- Closes the front of a vane air motor and carries the rotor's front bearing.
- Datum: the cylinder's front face. The plate fills the 12 mm ahead of it.
- Round it: a housing bore of 37 H6 over the rear 8 mm and a 37 mm recess over the front 3 mm.
- Bearing: 10 × 22 × 6 mm; its inner ring turns with the 10 mm rotor shaft.
- Rotor: 25.9 mm diameter, 19,000 rpm, with 0.05 mm end play against this plate. Five vanes also slide on the face.
- The rotor runs only 0.06 mm clear of the cylinder, which the same housing bore centres.
- Load: 560 N radially on the bearing; air at 6.2 bar, with a little oil.
- Leakage along the shaft should be small.
- 100 a year.

Rotor and vanes will touch this face at 19,000 rpm, so it must tolerate rubbing against hard steel with little oil. Phosphor bronze does, and needs no separate wear plate.

With 0.06 mm between rotor and cylinder, centring rules the part. The rim is 36.99 mm, a close sliding fit in the housing. Rim and bearing seat are turned in one chucking, and the seat's position is held to 0.02 mm. The running face is then faced in soft jaws.

The seat is 21.99 mm across and 9 mm deep, which leaves a 3 mm web towards the rotor. A shallow 15 mm relief in the web keeps the bearing's inner ring from rubbing. The shaft passes through a 10.2 mm hole; the 0.1 mm gap all round needs no seal, because the 0.05 mm end play throttles the leakage first: at the hole's edge it leaves 1.6 mm² open, against 3 mm² round the shaft.

CAD program (CadQuery, mm):

```python
"""Front end plate. z = 0 is its own front face; z points to the cylinder, whose front face lies at z = 12."""

import cadquery as cq

EDGE = 0.5  # lead-in chamfer

MOTOR_D = 37
END_T = 12
MOTOR_LAND = MOTOR_D - 0.01  # a close sliding fit: the housing's bore centres the end plates, and so the rotor, on the cylinder
ROTOR_BEARING = (10, 22, 6)
WEB = 3
END_SEAT = ROTOR_BEARING[1] - 0.01

result = (
    cq.Workplane("XY")
    .circle(MOTOR_LAND / 2)
    .extrude(END_T)
    .edges("%CIRCLE")
    .chamfer(0.3)
    .faces("<Z").workplane(origin=(0, 0, 0))
    .hole(END_SEAT, END_T - WEB)
    .faces("<Z").workplane(origin=(0, 0, 0))
    .hole(15, END_T - WEB + 0.5)
    .faces("<Z").workplane(origin=(0, 0, 0))
    .hole(10.2)
    .faces("<Z")
    .edges(cq.selectors.RadiusNthSelector(0))
    .chamfer(EDGE)
)
```
